A field robot's drive motor sits in a box-section case between its leg and an end cap. Four of these parts join cap to leg and keep the case in place.

- Datum: the leg's face. It has M5 threads 10 mm deep, at the corners of a 105 × 85 mm rectangle. At one corner the leg is only 8 mm thick, and the thread runs right through into the drive belt's room, where nothing may stick out.
- The cap's inner face must stop 160 mm from the leg. The cap is 3 mm thick, with 5.5 mm holes for M5 screws from outside.
- The case is 156 mm long. A 3 mm foam gasket at each end must be squeezed to 2 mm, whatever the screws' torque.
- The case's inner walls lie 4.5 mm from each part's axis. The parts locate it sideways to about 0.5 mm.
- Pull from the foam: roughly 75 N each.
- Outdoors, with rain and mud.
- 800 a year.

The cap has to stop at a fixed distance, so this is a spacer as much as a fastener. An 8 mm round, 160 mm between its shoulder and its far end, sets the gaskets' squeeze by length. It also leaves 0.5 mm to each wall of the case.

Apart from two flats it is a round part, so I turn it from bright 303 stainless bar, which machines freely and needs no coating. One end is an M5 stud 8 mm long, 2 mm short of the bottom of the leg's three blind threads and flush with the far side at the fourth. A 2 mm undercut of 3.8 mm diameter lets the shoulder seat flat on the leg. There, 75 N over 11.3 mm² adds under 7 MPa to what tightening causes.

The other end is tapped M5, 11 mm deep. A 12 mm screw reaches 9 mm in through the cap. The 8 mm diameter leaves 1.5 mm of wall round that thread.

A smooth round gives a spanner no grip: its shoulder can't be tightened properly against the leg, and a rod left loose can turn out with the cap's screw. So the rod has two milled flats, 7 mm across and 10 mm long, starting 15 mm from the tapped end, where the bar is solid again. A 7 mm spanner tightens it there before the case goes on, and harder than the cap's screw will be.

CAD program (OpenSCAD, mm):

```openscad
// Tie rod.

$fn = 96;

CASE_L = 156;
CASE_GAP = 2;
ROD_D = 8;
ROD_STUD = 8;
ROD_L = CASE_L + 2 * CASE_GAP;
// for a 7 mm spanner: across, along, and from the tapped end, past the core hole
FLATS_W = 7;
FLATS_L = 10;
FLATS_IN = 15;
THREAD = 0.8;  // ISO 261 coarse pitch of M5
eps = 0.01;

// A hole that goes down from the origin.
module drill(d, depth) {
    translate([0, 0, -depth])
        cylinder(d = d, h = depth + eps);
}

// A blind thread, with the core hole three pitches deeper.
module tap(d, depth) {
    drill(d, depth);
    drill(d - THREAD, depth + 3 * THREAD);
}

// A round body from its [radius, z] corners.
module turned(profile) {
    rotate_extrude()
        polygon(profile);
}

ROD_PROFILE = [
    [2, -ROD_STUD],
    [2.5, 0.5 - ROD_STUD],
    [2.5, -2],
    [1.9, -2],
    [1.9, 0],
    [ROD_D / 2, 0],
    [ROD_D / 2, ROD_L]
];

difference() {
    turned(concat([[0, -ROD_STUD]], ROD_PROFILE, [[0, ROD_L]]));
    translate([0, 0, ROD_L])
        tap(5, 11);
    for (side = [-1, 1])
        translate([side * (FLATS_W + ROD_D) / 2, 0, ROD_L - FLATS_IN - FLATS_L / 2])
            cube([ROD_D, ROD_D, FLATS_L], center = true);
}
```
